Bottom plate of a survey drone's square hull. Datum: hull centre, x left, y to the tail, mm.
- Four corner blocks stand on it, on the diagonals. Each has M4 bolts at radius 72 and 81.5, and 3 mm pins at radius 63 and at radius 80.5, 7.5 to the left as seen from above, looking outward. Their 45-degree shoulders begin at radius 86.3.
- Between the blocks (faces at ±54.5) it reaches the hull's outside at ±69.
- Below: a camera pylon with M3 at (0, -3) and (0, 25) and cables up its 8 mm bore at (0, 11); a heat sink with M3 at (29.5, -17.5) and (41.5, -17.5).
- Above: circuit board supports at (±27, ±31), M3 connector posts at (-57, ±14.5), and four warm speed controllers pressing down around (±15, ±22).
- A hard landing pulls 1.1 kN on an outer M4 bolt.
- Drizzle that gets in must get out.
- 150 a year.

The plate has to clamp four arm roots and carry heat sideways from four controllers to one sink, so I want metal in one flat piece: 2 mm 6061 aluminium, cut by laser.

Under an M4 button head, 1.1 kN spreads over about 30 mm², or 37 MPa, which 6061 carries easily.

The outline is 138 mm square. At the corners it steps in to a 45-degree edge at radius 86.0, so it drops inside the blocks' shoulders with about 0.3 mm to spare.

The pins locate the blocks, so their eight holes are drilled in a jig to 3.1 mm. The bolts get 4.5 mm and the M3 screws 3.4 mm, and neither locates anything. Four drilled 4.2 mm holes take clinched standoffs, which leave no loose nuts under the board. Two 3 mm drains lie on the centre line, 58 mm fore and aft.

The model, in CadQuery:

```python
"""Floor."""

import math
import cadquery as cq

CLEAR = {2: 2.4, 2.5: 2.9, 3: 3.4, 4: 4.5}  # clearance holes, by thread
DOWEL_D = 3
DOWEL_HOLE = 3.1
ARM_ANGLES = (225, 135, 45, 315)  # front right, rear right, rear left, front left
ARM_ROOT_R = 66.5
ARM_BOLT_R = (72, 81.5)
ROOT_NOSE = 2
HULL = 69
FLOOR_T = 2
WALL_T = 1.5
SEAM = 0.25
PLATE_FILLET = 1
POST_EDGE = 54.5
BLOCK_SCREW_R = 80.5
BLOCK_SCREW_V = 7.5
DRAIN_D, DRAIN_Y = 3, 58  # they also vent the barometer
SINK_AT = (33.5, -17.5)
SINK_SCREW_X = (-4, 8)
STANDOFF_AT = (27, 31)
CLINCH_D = 4.2
DOCK_X = 57  # the connector posts stand this far to the right of the centre
CONNECTOR_SCREW = 14.5
CAGE_Y = 11
PYLON_SCREW_Y = 14
PYLON_BORE = 8


def four(x, y):
    return [(x, y), (-x, y), (-x, -y), (x, -y)]


def along_arm(r, v=0, angle=45):
    """The point r out along an arm and v to its left."""
    c, s = math.cos(math.radians(angle)), math.sin(math.radians(angle))
    return (r * c - v * s, r * s + v * c)


def round_the_hull(places):
    return [along_arm(r, v, a) for a in ARM_ANGLES for r, v in places]


STOP_PIN_R = ARM_ROOT_R - ROOT_NOSE - DOWEL_D / 2
ARM_BOLTS = round_the_hull([(r, 0) for r in ARM_BOLT_R])
STOP_PINS, FLOOR_DOWELS = (round_the_hull([p]) for p in ((STOP_PIN_R, 0), (BLOCK_SCREW_R, BLOCK_SCREW_V)))
STANDOFFS = four(*STANDOFF_AT)
PYLON_SCREWS = [(0, -PYLON_SCREW_Y), (0, PYLON_SCREW_Y)]
SINK_SCREWS = [(x, 0) for x in SINK_SCREW_X]
CONNECTOR_SCREWS = [(-DOCK_X, -CONNECTOR_SCREW), (-DOCK_X, CONNECTOR_SCREW)]
LAND = HULL - WALL_T


def hull_outline():
    edge, land = POST_EDGE - SEAM, LAND - SEAM / 2
    corner = [(HULL, edge), (land, edge), (edge, land), (edge, HULL)]
    return [along_arm(x, y, a) for a in (0, 90, 180, 270) for x, y in corner]


def in_hull(origin, points):
    return [(origin[0] + x, origin[1] + y) for x, y in points]


HULL_PYLON_SCREWS = in_hull((0, CAGE_Y), PYLON_SCREWS)
HULL_SINK_SCREWS = in_hull(SINK_AT, SINK_SCREWS)
DRAINS = [(0, -DRAIN_Y), (0, DRAIN_Y)]


def make_floor():
    """It also spreads the speed controllers' heat to the heat sink."""
    floor = (
        cq.Workplane("XY")
        .polyline(hull_outline())
        .close()
        .extrude(FLOOR_T)
        .edges("|Z")
        .filter(lambda e: max(abs(e.Center().x), abs(e.Center().y)) < LAND)
        .fillet(PLATE_FILLET)
    )
    for d, points in ((PYLON_BORE, [(0, CAGE_Y)]), (CLEAR[3], HULL_PYLON_SCREWS + HULL_SINK_SCREWS + CONNECTOR_SCREWS), (CLEAR[4], ARM_BOLTS),
                      (DOWEL_HOLE, STOP_PINS + FLOOR_DOWELS), (CLINCH_D, STANDOFFS), (DRAIN_D, DRAINS)):
        floor = floor.cut(cq.Workplane("XY").pushPoints(points).circle(d / 2).extrude(FLOOR_T))
    return floor


result = make_floor()
```
